- Joins the swivel bearing of a medical floor stand to a column that stands beside the swivel axis. 120 a year.
- Datum: swivel axis, z = 0 at the part's underside.
- Below: a flange 236 across with a spigot 178 across and 4 high; six M8 screws on a 212 circle, the first on +x, reach 14 above the flange.
- A brake 165 across rises inside to z = 31.3, its screw heads to 39.3. Its lead leaves toward +y and must reach the column's inside at (0, 135).
- Above: the column, x -145 to 62 and y 67 to 203, with M10 threads in its end at (-92, 115), (-92, 155), (44, 108) and (44, 162).
- Tower sheets at y = -72 and y = 342 begin at x = 146.
- Load: about 300 kg, and 590 N m tipping the column toward -y.
- Indoors, wiped with disinfectant.

The column stands 135 mm off the swivel axis, so the foot has to be a stiff bridge with a hollow for the brake. I mill it 47 mm thick from 50 mm aluminium 6061 plate; at 120 a year a casting pattern gains little on so plain a shape.

The outline wraps a 320 mm disc over the bearing and smaller arcs round the column's corners. A 178.1 mm bore, 41 deep, centres on the spigot and clears the brake's screw heads by 1.7 mm under a 6 mm roof. A 22 mm slot in the underside leads the brake's wire out to y = 112, where the flange still covers it by 6 mm. There it meets a 16 mm slot, milled from above under the column, which takes the wire on to (0, 135) over a 10 mm floor. One slot from below, all the way to the column's middle, would run 28 mm past the flange's edge and stay open, where a wet cloth could reach the wire and wet the brake's hollow.

The column's screws enter from below, with their heads sunk 27 mm, which leaves 20 mm of metal under them. Tipping about the column's edge pulls the worst screw with about 590 x 0.095 / 0.0208 = 2.7 kN, modest for M10. The M8 threads are 20 deep. Paint protects the outside.

CAD program (build123d, mm):

```python
"""Foot. The origin is on the swivel axis, 258 below the underside: z = 258 here is the brief's z = 0."""

import math
from build123d import *

HUB_PCD = 212
FOOT_R, FOOT_Z, FOOT_TOP = 160, 258, 305
COLUMN_Y = 135
COLUMN_FRONT = -145
COLUMN_PORTS = [(-92, -20), (-92, 20), (44, -27), (44, 27)]
Z = Vector(0, 0, 1)
CLEAR = {2: 2.4, 3: 3.4, 4: 4.5, 5: 5.5, 6: 6.6, 8: 9, 10: 11, 12: 13.5}
COUNTERBORE = {3: 6.5, 4: 8, 5: 10, 6: 11, 8: 15, 10: 18}


def polar(r, angle, centre=(0, 0)):
    return (centre[0] + r * math.cos(math.radians(angle)), centre[1] + r * math.sin(math.radians(angle)))


def ring(pcd, count, start=0, centre=(0, 0)):
    return [polar(pcd / 2, start + 360 * k / count, centre) for k in range(count)]


def at_z(points, z):
    return [(x, y, z) for x, y in points]


def belted(*discs, inset=0):
    """The outline that a belt takes anticlockwise round discs (x, y, r); it passes inside a negative one, and turns sharply at r = 0."""
    discs = [(Vector(x, y), r - inset) for x, y, r in discs]
    normals, edges = [], []
    for (a, ra), (b, rb) in zip(discs, discs[1:] + discs[:1]):
        way, slope = (b - a).normalized(), max(-1, min(1, (ra - rb) / (b - a).length))
        normals.append(way * slope + Vector(way.Y, -way.X) * math.sqrt(1 - slope**2 if abs(slope) < 1 - 1e-9 else 0))
    for k, (centre, r) in enumerate(discs):
        came, goes, (after, r_after) = normals[k - 1], normals[k], discs[(k + 1) % len(discs)]
        turn = math.degrees(math.atan2(came.cross(goes).Z, came.dot(goes)))
        turn = turn % 360 if r > 0 else -(-turn % 360)
        if r:
            edges.append(Edge.make_three_point_arc(centre + came * r, centre + came.rotate(Axis.Z, turn / 2) * r, centre + goes * r))
        if (after + goes * r_after - centre - goes * r).length > 1e-4:
            edges.append(Edge.make_line(centre + goes * r, after + goes * r_after))
    return Face(Wire(edges))


def slab(sketch, z0, z1, mode=Mode.ADD, plane=Plane.XY, taper=0):
    """Extrudes a sketch of that plane from z0 to z1."""
    extrude(plane.offset(z0).location * sketch, abs(z1 - z0), dir=plane.z_dir * math.copysign(1, z1 - z0), taper=taper, mode=mode)


def pocket(sketch, z0, z1, plane=Plane.XY):
    slab(sketch, z0, z1, Mode.SUBTRACT, plane)


def holes(points, out, d, depth):
    """Holes from points of a face that looks along out."""
    add([Solid.make_cylinder(d / 2, depth, Plane(p, z_dir=-out)) for p in points], mode=Mode.SUBTRACT)


def counterbored(points, out, size, depth, sink):
    holes(points, out, CLEAR[size], depth)
    holes(points, out, COUNTERBORE[size], sink)


def seat(point, out, d, depth):
    """A bearing's or spigot's bore with its lead-in."""
    holes([point], out, d, depth)
    add(Solid.make_cone(d / 2 + 0.5, d / 2, 0.5, Plane(point, z_dir=-out)), mode=Mode.SUBTRACT)


HUB_SCREWS = ring(HUB_PCD, 6, 0)

nose = (COLUMN_FRONT + 46, COLUMN_Y, 52)
with BuildPart() as foot:
    slab(belted((0, 0, FOOT_R), (110, COLUMN_Y + 90, 34), (30, COLUMN_Y + 70, 50), nose), FOOT_Z, FOOT_TOP)
    seat((0, 0, FOOT_Z), -Z, 178.1, FOOT_TOP - FOOT_Z - 6)
    pocket(belted((0, 60, 11), (0, 101, 11)), FOOT_Z, FOOT_TOP - 12)  # the brake's lead; it ends over the flange, which shuts it
    pocket(belted((0, 107, 8), (0, COLUMN_Y, 8)), FOOT_Z + 10, FOOT_TOP)  # from above, on to the column's inside; its floor keeps the wet out
    holes(at_z(HUB_SCREWS, FOOT_Z), -Z, 8, 20)
    counterbored([(x, COLUMN_Y + y, FOOT_Z) for x, y in COLUMN_PORTS], -Z, 10, FOOT_TOP - FOOT_Z, 27)

result = foot.part
```
